This fixed cover gives a rolling toy animal its right hind leg, with a thigh and two toes; it carries nothing but must stand a child's grip and pull. Measured from the front axle (X forward), the middle plane and the floor, the trunk's flank behind it bulges from 34.5 mm at X -86 to 39 mm at X -70. A screw boss inside the trunk has its top at X -74, 31.5 mm from the middle and 30.2 mm up, with a pilot for a 2.2 mm screw driven from above. The way in to it is an opening whose top edge is 12.5 mm wide and 32.5 mm up. The leg may stand out to 55 mm from the middle and must stay off the floor. Yearly need: 200,000.

A leg that only has to look right and survive handling can be a hollow shell. I mould it in ABS with 1.6 mm walls. The thigh swells to 48.5 mm from the middle plane, its scales stay within 48.9 mm and the toes within 47 mm, inside the 55 mm allowed. The toes end more than 3 mm above the floor, so they never drag.

From X -88 forward the inner edge follows the trunk's flank at its widest, 30 mm up, with 0.2 mm of room, which hides the joint from the side without forcing the leg off its seat. Lower down the trunk rounds away from the edge, by about 6 mm at 10 mm above the floor. Behind X -88 the edge stays 34 mm from the middle while the trunk draws in, to 28 mm at X -98 and 19 mm at X -106. The rear toe's hollow back therefore stands at least 6 mm and 15 mm clear there, and shows from behind.

One tab holds it: 12 mm wide and about 2.1 mm thick, so it passes the 12.5 mm opening with 0.2 mm above it and lies on the boss. A 2.5 mm hole takes the screw. The tab continues into the thigh as far as the outer wall, and a 1 mm rib at the same height crosses the thigh, so a pull on the leg spreads into the shell.

About 1 mm, some 60% of the 1.6 mm outer wall, is the most that leaves no sink mark on the thigh's face. The rib is therefore 1 mm thick at its root, where 1.4 mm would show, and its draft brings it down to 0.7 mm at the free edge. The tab meets the wall 2.4 mm thick, and must keep its thickness that far: the core draws out toward the trunk and can leave no gap behind it, and a thinner tab would tear more easily at the screw. Its mark is hidden instead, under ten low round scales on the thigh's outer face, 3 mm across and 0.4 mm high, in three rows over the tab's root. They are shallow domes, so the outer half of the mould draws off them freely. I ask the left hind leg's designer for the same ten scales, mirrored, so that the pair match.

The part in CadQuery (millimetres):

```python
"""Right rear leg."""

import math
import cadquery as cq

thin_wall = 1.6
least_draft = 0.6
body_rows = (
    (-111, 2, 28, 33, 30, 2.2, 2.2), (-110, 9, 22, 42, 30, 2.4, 2.2), (-106, 19, 15, 55, 30, 2.8, 2.3), (-98, 28, 10, 67, 30, 3.5, 2.4),
    (-86, 34.5, 7.5, 76.5, 30, 4.3, 2.6), (-70, 39, 6.5, 82.5, 30, 4.8, 2.7), (-52, 40.5, 6.5, 84, 30, 5, 2.7), (-32, 39.3, 6.5, 80.5, 30, 5, 2.7),
    (-16, 36.5, 6, 75, 32, 6, 2.6), (-5, 34, 5.5, 71, 39, 7, 2.6), (4, 32.3, 6.5, 68, 43.5, 7, 2.7), (10, 31.5, 12, 66, 44, 6, 2.8), (17, 31.3, 20.5, 64, 44, 4.6, 2.8),
    (26, 31.8, 23, 62, 44, 3.6, 2.8), (36, 32.8, 18.5, 60, 44, 3, 2.6), (47, 33.3, 13.5, 58, 44, 2.7, 2.5), (60, 32.2, 11, 56, 44, 2.6, 2.4),
    (74, 28.8, 13, 54, 44, 2.6, 2.4), (86, 23.5, 18.5, 52, 44, 2.6, 2.4), (95, 16, 26, 50, 44, 2.5, 2.3), (100, 8, 35, 48, 44, 2.3, 2.2), (101.5, 2, 42, 46, 44, 2.2, 2.2))
seam_z = 30
rear_thigh = ((-96.5, 28), (-92, 39), (-80, 44), (-68, 38.5), (-63.5, 28), (-68, 18.5), (-77, 10.5), (-86, 7.5), (-94, 10), (-96.5, 19))
rear_toes = (((-113, 13), (-109, 18), (-99, 20), (-89, 20), (-86, 15), (-93, 9.5), (-103, 7.5), (-110, 8.5)), ((-85, 14), (-81, 19.5), (-71, 17), (-64, 13.5), (-61.5, 9), (-66, 4.5), (-73, 4), (-81, 8)))
rear_leg_y = 34
thigh_y = 48.5
toe_y = 47
screw_hole = 2.5
rear_tab_x = -74
tab_y = 31.5
tab_z = 30.2
tab_width = 12
tab_thick = 2.1
leg_rib = 1  # at its root; more would leave a sink mark
scale_r = 3  # of the sphere; the scale is 3 mm across where it meets the skin
scale_rise = 0.4
# Three rows of scales (x, z) over the tab's root, whose sink mark they hide
scales = [(rear_tab_x + dx, tab_z + tab_thick / 2 + dz)
          for dz, row in ((-3.1, (-3.5, 0, 3.5)), (0, (-5.25, -1.75, 1.75, 5.25)), (3.1, (-3.5, 0, 3.5))) for dx in row]


def through(rows, count):
    """Rows at even steps on smooth curves through the given ones."""
    steps = [math.hypot(b[0] - a[0], max(abs(v - u) for u, v in zip(a[1:4], b[1:4]))) for a, b in zip(rows, rows[1:])]
    rates = [[(v - u) / h for u, v in zip(a, b)] for a, b, h in zip(rows, rows[1:], steps)]
    slopes = [rates[0], *([(p * g + q * h) / (g + h) if p * q else 0 for p, q in zip(a, b)] for a, b, h, g in zip(rates, rates[1:], steps, steps[1:])), rates[-1]]
    out = []
    for i in range(count):
        s, k = i * sum(steps) / (count - 1), 0
        while k < len(steps) - 1 and s > steps[k]:
            s, k = s - steps[k], k + 1
        t, h = s / steps[k], steps[k]
        out.append([(1 + 2 * t) * (1 - t) ** 2 * a + t * (1 - t) ** 2 * h * p + t * t * (3 - 2 * t) * b + t * t * (t - 1) * h * q
                    for a, b, p, q in zip(rows[k], rows[k + 1], slopes[k], slopes[k + 1])])
    return out


def pillow(outline, y0, y1, inset=0.0, past=0.0, power=3.2):
    """A cushion on an outline (x, z) that swells from y0 out to y1."""
    rim = cq.Edge.makeSpline([cq.Vector(x, 0, z) for x, z in outline], periodic=True)
    middle = cq.Face.makeFromWires(cq.Wire.assembleEdges([rim])).Center()
    points = []
    for k in range(16):
        point, across = rim.positionAt(k / 16), rim.tangentAt(k / 16).cross(cq.Vector(0, 1, 0))
        points.append(point + across * math.copysign(inset, across.dot(middle - point)))
    low, high, wires = y0 - past, y1 - inset, []
    for rise in (0, 0.2, 0.4, 0.58, 0.74, 0.86, 0.94, 0.98, 0.997):
        size = (1 - rise ** power) ** (1 / power) * (1 - 0.04 * rise)
        ring = [middle + (p - middle) * size + cq.Vector(0, low + (high - low) * rise, 0) for p in points]
        wires.append(cq.Wire.assembleEdges([cq.Edge.makeSpline(ring, periodic=True, parameters=list(range(17)))]))
    return cq.Workplane(obj=cq.Solid.makeLoft(wires))


def slab(x0, x1, z0, z1, y0, y1, taper=0.0):
    """A rib across the animal on a rectangle, from its root at y0 in to y1."""
    return (
        cq.Workplane("XZ", origin=(0, y0, 0))
        .center((x0 + x1) / 2, (z0 + z1) / 2)
        .rect(x1 - x0, z1 - z0)
        .extrude(y0 - y1, taper=taper)
    )


def flank():
    """The trunk's outline from above, as an upright prism that the legs stand against."""
    edge = [(r[0], r[1] + 0.2) for r in through(body_rows, 44) if -100 < r[0] < 8]
    return (
        cq.Workplane("XY", origin=(0, 0, -20))
        .spline(edge)
        .lineTo(edge[-1][0], 10)
        .lineTo(edge[0][0], 10)
        .close()
        .extrude(90)
    )


def on_skin(skin, x, z):
    """The outermost point of the skin at (x, z), and the normal there."""
    line = cq.Edge.makeLine(cq.Vector(x, rear_leg_y, z), cq.Vector(x, thigh_y + 5, z))
    hit = max(line.intersect(skin).Vertices(), key=lambda v: v.Y)
    face = min(skin.Faces(), key=lambda f: f.distance(hit))
    return hit.Center(), face.normalAt(hit.Center()).normalized()


skin = pillow(rear_thigh, rear_leg_y, thigh_y, past=0.6)
shell = skin
for x, z in scales:  # what lies inside the skin goes when the thigh is hollowed
    point, normal = on_skin(skin.val(), x, z)
    centre = point - normal * (scale_r - scale_rise)
    shell = shell.union(cq.Workplane("XY", origin=centre.toTuple()).sphere(scale_r))
for toe in rear_toes:
    shell = shell.union(pillow(toe, rear_leg_y, toe_y, past=0.9))
shell = shell.cut(pillow(rear_thigh, rear_leg_y, thigh_y, thin_wall, 1.5))
for toe in rear_toes:
    shell = shell.cut(pillow(toe, rear_leg_y, toe_y, thin_wall, 1.8))

bedded, middle = pillow(rear_thigh, rear_leg_y, thigh_y, thin_wall / 2, 1.2), tab_z + tab_thick / 2
rib = slab(-130, 30, middle - leg_rib / 2, middle + leg_rib / 2, thigh_y, rear_leg_y - 0.3, least_draft)
shell = shell.union(rib.intersect(bedded))

inboard = slab(-130, 30, -10, 60, rear_leg_y, 20)
shell = shell.cut(inboard).cut(flank())

tab = slab(rear_tab_x - tab_width / 2, rear_tab_x + tab_width / 2, tab_z - 0.15, tab_z + tab_thick + 0.15, thigh_y, tab_y - 3, least_draft)
shell = shell.union(tab.intersect(bedded)).union(tab.intersect(inboard))
shell = shell.cut(cq.Workplane("XY", origin=(rear_tab_x, tab_y, seam_z - 2)).circle(screw_hole / 2).extrude(7))

result = shell.mirror("XZ")
```
